Grippers are bolted to the last turning face of a six-axis robot arm. This piece joins that face to the wrist's gear unit. Axial sizes count from the gear's output face, in mm.

1. Gear output: Ø54, with a centring recess Ø40 × 4 and ten M3 threads on Ø47.
2. Tool side to ISO 9409-1-31.5-4-M5: face at 9, spigot Ø40 h8, bore Ø20 H7, four M5 on Ø31.5, pin hole Ø5 H7.
3. It turns inside a fixed ring of Ø56 that reaches to 10, with screw heads to 13. An adapter of Ø46 × 37 on the face carries wider tools clear of both. The ring's hose bracket reaches over them to 102, with screw heads 44 from the axis.
4. Peak loads: 50 N m of tilt, 25 N m about the axis.
5. The zero angle must be visible with the tool off.
6. Factory air, tools often changed; 1,000 a year.

The fits leave no room for paint and still mustn't rust, so I turn the flange from stainless 303 bar and finish its holes on the mill.

A register of Ø39.98 drops 3 mm into the gear's recess. Above it lies a rim of Ø55 × 3, which leaves 0.5 mm to the fixed ring. The ten M3 screws are countersunk in that rim. Cap heads would take up 3 of the spigot's 6 mm; sunk heads leave all of it free. The face lies 1 mm below the ring's end, so a tool wider than Ø56 would strike the ring before it seats, and must go on the adapter. Even there it must stay under Ø88 as far as 102, or it strikes the hose bracket as it turns.

At 2 kN each and a friction of 0.15 the screws hold 10 × 2,000 × 0.15 × 0.0235 = 70 N m, against 25. The tilt adds 4 × 50 / (10 × 0.047) = 425 N to the worst one.

The M5 threads are 8 mm deep and end blind, and the Ø20 bore is 5 mm deep with a closed floor. A small engraved notch on the face marks zero. The adapter covers it, so with the adapter on, need 5 is missed. The adapter must get a line on its flank, level with the notch; its dowel keeps the two in line. Until then it must come off too, after the tool, to show the mark.

CAD program (FreeCAD, mm):

```python
"""Tool flange. The gear's output face lies at z = 25, and the tool's side looks to +z."""

import math
import FreeCAD as App
import Part
from FreeCAD import Vector

FLANGE_X = 80
FLAT_OUT = 25
A6_SEAT = 46
PITCH = 0.8  # M5
CLEARANCE = 3.4  # M3
Z, ORIGIN = Vector(0, 0, 1), Vector(0, 0, 0)


def circle_of(height, radius, count, start=0):
    """Points on a bolt circle, evenly spaced."""
    angles = [math.radians(start + 360 * k / count) for k in range(count)]
    return [Vector(radius * math.cos(a), radius * math.sin(a), height) for a in angles]


def turned(profile):
    """Revolves (radius, height) corners about the z axis."""
    points = [Vector(r, 0, h) for r, h in profile]
    return Part.Face(Part.makePolygon([*points, points[0]])).revolve(ORIGIN, Z, 360)


def stepped(d, depth, core, core_depth):
    """A hole of diameter d above a core hole with a drill point."""
    r = d / 2
    return turned([(0, 0), (r, 0), (r, -depth), (core, -depth), (core, -core_depth),
                   (0, -core_depth - core * math.tan(math.radians(20)))])


def countersunk(d, depth, lead):
    r = d / 2
    return turned([(0, 0), (r + lead, 0), (r, -lead), (r, -depth), (0, -depth)])


def notch(end, length, depth):
    """A V-groove of 90 degrees that runs from its round end towards -y."""
    top, bottom = depth + 0.2, 0.05
    low, high = end.z - depth + 0.05, end.z + 0.2
    corners = [Vector(x, end.y, z) for x, z in [(-bottom, low), (bottom, low), (top, high), (-top, high)]]
    groove = Part.Face(Part.makePolygon([*corners, corners[0]])).extrude(Vector(0, -length, 0))
    tip = Part.makeCone(bottom, top, high - low, Vector(end.x, end.y, low), Z, 180)
    return groove.fuse(tip).removeSplitter()


TOOL_CIRCLE = 31.5
FLANGE_FACE = FLANGE_X - A6_SEAT
TOOL_FLANGE = [(0, FLAT_OUT - 3), (19.5, FLAT_OUT - 3), (19.99, FLAT_OUT - 2.5), (19.99, FLAT_OUT), (27.5, FLAT_OUT), (27.5, FLAT_OUT + 2.7), (27.2, FLAT_OUT + 3), (20, FLAT_OUT + 3),
               (20, FLANGE_FACE - 0.5), (19.5, FLANGE_FACE), (10.5, FLANGE_FACE), (10, FLANGE_FACE - 0.5), (10, FLANGE_FACE - 5), (0, FLANGE_FACE - 5)]

tap = stepped(5, 8, 2.5 - PITCH / 2, 8 + 2 * PITCH)
fit = stepped(5, 6, 2.5 - 0.1, 7)  # H7
sink = countersunk(CLEARANCE, 3, 1.7)

cuts = [tap.translated(p) for p in circle_of(FLANGE_FACE, TOOL_CIRCLE / 2, 4, 45)]
cuts.append(fit.translated(Vector(0, TOOL_CIRCLE / 2, FLANGE_FACE)))
cuts += [sink.translated(p) for p in circle_of(FLAT_OUT + 3, 23.5, 10)]
# The mark runs out through the rim
cuts.append(notch(Vector(0, -17, FLANGE_FACE), 4, 0.6))

flange = turned(TOOL_FLANGE)
for tool in cuts:
    flange = flange.cut(tool)

result = flange
Part.show(result)
```
